- Ties the tops of two uprights into a bridge, carries the knob by which the operator pushes it, and backs up the roller's height setting.
- Zero is the middle of the underside; x runs along the travel, y across the machine.
- Uprights: 40 mm along x, from y ±189 to ±201 mm, with M5 threads in their tops at x ±10, y ±195 mm, 9 mm deep.
- Roller blocks: hang below, between the uprights. An M6 adjusting screw must press down on each at x 0, y ±182 mm. If the roller jams, each screw pushes back up with 125 N.
- Knob: M6 stud, 10 mm long, upright in the middle. The hand pushes with up to 30 N.
- Room: a cross bar moves up and down beside this part, its face at x -22 mm.
- 60 a year; dry workshop.

A flat bar does all three jobs: 402 x 40 x 10 mm in 6061-T6, milled and anodised. It ends flush with the uprights' outer faces, and its 40 mm width leaves 2 mm to the cross bar.

The adjusting screws run in M6 threads through the full 10 mm, which is 1.7 diameters. They stand 13 mm from the uprights' screws, so a jam bends the beam very little: 125 × 13 / (34 × 10² / 6) = 2.9 MPa, taken across an M6 hole. The same thickness takes the whole of the knob's 10 mm stud, in a third M6 thread at the middle.

Two M5 screws at each end hold the beam down. They are 20 mm apart along the travel, so they also keep it square to the uprights. Their wells are 5.4 mm deep and hide the 5 mm heads. With 4.6 mm left below, 12 mm screws enter the uprights by 7.4 mm.

The part in build123d (millimetres):

```python
"""Beam."""

from types import SimpleNamespace as Sizes
from build123d import *

CLEAR = {2: 2.4, 3: 3.4, 4: 4.5, 5: 5.5, 6: 6.6}
SINK = {3: 6, 4: 7.5, 5: 9.5}
NUT = Sizes(m=6, flats=10, h=5.2)
BRIDGE_L = 40
INSIDE = 189
TIE_SPAN = 20
TIE_SINK = 5.4
UPRIGHT_T = 12
BEAM_T = 10
ADJUSTER_IN = 7
PUSH_KNOB = Sizes(d=30, h=20, hub=16, thread=6, stud=10)
SIDES = (-1, 1)
BEAM_TIES = [(e * TIE_SPAN / 2, s * (INSIDE + UPRIGHT_T / 2)) for s in SIDES for e in SIDES]
ADJUSTERS = [(0, s * (INSIDE - ADJUSTER_IN)) for s in SIDES]
ON = (Align.CENTER, Align.CENTER, Align.MIN)


def on_top(z, points):
    return Locations(*[(x, y, z) for x, y in points])


def sunk(m, depth):
    CounterBoreHole(CLEAR[m] / 2, SINK[m] / 2, depth)


with BuildPart() as beam:
    Box(BRIDGE_L, 2 * (INSIDE + UPRIGHT_T), BEAM_T, align=ON)
    with on_top(BEAM_T, BEAM_TIES):
        sunk(5, TIE_SINK)
    with Locations(*ADJUSTERS):
        Hole(NUT.m / 2)
    Hole(PUSH_KNOB.thread / 2)

result = beam.part
```
